A sliding leg stands on the floor beside a column that moves up and down with a heavy head. If the head ever goes lower than its cylinders allow, for instance while one is unpinned, this part on the leg must catch the column's foot at 550 mm above the floor. From the leg's centreline, the leg is a tube reaching x = ±100 and y = ±125, with 24 mm corner radii. The column's foot is a plate that begins at x = 120 and covers y = -210 to 210. Half the head may come to rest on the part, 33 kN. There is one to a leg, 24 a year.

The part has to reach from the leg's flank to under the foot plate, and it works rarely if ever. A short sawn block, welded on, is enough.

It is 130 mm of 50 x 40 mm flat in S355, laid along x from 20 to 150 mm. That puts it against the flat of the leg's side as far as x = 76, where the corner begins, and 30 mm under the foot's edge.

The 50 mm side points away from the leg and the 40 mm side stands upright, with its top at 550. The load acts about 59 mm beyond the flat: 33 kN x 59 mm on that section gives 146 N/mm², inside S355's yield for a load that comes seldom. The weld on the 56 mm of flat works harder and is still to be checked. Nothing on it needs drilling or machining.

The part in FreeCAD (millimetres):

```python
"""Leg stop, drawn about its own middle, which sits at x = 85 from the leg's centreline, 150 mm to its side and 530 mm above the floor."""

import FreeCAD as App
import Part
from FreeCAD import Vector

TRACK = (50, 40)
LEG_STOP_L = 130


def flat_bar(w, h, length):
    """Bar along x."""
    return Part.makeBox(length, w, h, Vector(-length / 2, -w / 2, -h / 2))


result = flat_bar(*TRACK, LEG_STOP_L)
Part.show(result)
```
